On each side of a swing's folding back, this piece links back, seat and hanging frame, and stops the back when it is upright. Take as datum the point where the axes of the back's 32 mm side tube and its lower rail meet, the tube being straight from 64 mm up: the seat's hinge, an 8 mm rivet, lies 53.5 mm in front of the datum, an M8 pivot bolt crosses the tube's axis 101 mm up, and a 14 mm stop rod has its axis 30 mm up and 27 mm behind. The piece has 5.6 mm between the tube's outer side and the hanging frame, and the seat's 4 mm hinge leaf runs 1.6 mm inboard of it and pushes it toward the tube with up to 1.4 kN when sitters lean back; 40,000 a year, for outdoor use.

Hinge, pivot and stop lie in one plane beside the tube, so one flat plate joins them and keeps their distances exact. It is 4 mm thick, which leaves 1.6 mm for a spacer at the hanging frame.

The leaf pushes 5.6 mm off the plate's middle. Across the hinge hole that gives at most 1,400 × 5.6 / 41.6 = 188 MPa, and the direct thrust adds 22 MPa. S235 would have only about a tenth in hand there, so the plate is S355.

The outline is a triangle that runs 12 mm outside its corner points. One corner surrounds the hinge hole, and the rear side runs along the tube for welding. Both holes are 8.4 mm, a close fit that limits play in the back.

The rear edge is straight and lies 20 mm behind the tube's axis. It stands 4 mm proud of the tube, so the plate meets the stop rod and the tube doesn't. The plate is pierced and blanked in one stroke, tumbled, welded on and powder coated.

CAD program (CadQuery, mm):

```python
"""Hinge plate."""

from math import cos, radians, sin
import cadquery as cq


def polar(length, angle):
    return cq.Vector(length * cos(radians(angle)), length * sin(radians(angle)))


THICK_PLATE = 4
CLOTH = 0.5
SIDE_START = cq.Vector(-312, 511)
FRONT_CROSS = cq.Vector(SIDE_START.x, 545)
SLEEVE_D = 21
SEAT = (25, 2.5)
SEAT_TILT = 16
BACK = (32, 2)
BACK_TILT = 58
CLAMP_AT = 392
CLAMP_DROP = (SEAT[0] + SLEEVE_D) / 2 + CLOTH
HINGE_UP = 50
HINGE_PLATE = [(20, -8), (150, -8)]
PLATE_R = 12
PIVOT_HOLE = 8.4
BACK_DROP = HINGE_UP + (BACK[0] - SEAT[0]) / 2
HINGE = FRONT_CROSS + polar(CLAMP_AT, -SEAT_TILT) + polar(CLAMP_DROP + HINGE_UP, 90 - SEAT_TILT)
BACK_START = HINGE + polar(BACK_DROP, BACK_TILT - 90)
PIVOT_AT = (FRONT_CROSS.y + CLAMP_DROP + HINGE_UP - BACK_DROP - BACK_START.y) / sin(radians(BACK_TILT))
corners = [(0, BACK_DROP), *HINGE_PLATE]
holes = [(0, BACK_DROP), (PIVOT_AT, 0)]

result = (
    cq.Workplane("XY", origin=(0, 0, -THICK_PLATE / 2))
    .polyline(corners)
    .close()
    .offset2D(PLATE_R)
    .pushPoints(holes)
    .circle(PIVOT_HOLE / 2)
    .extrude(THICK_PLATE)
)
```
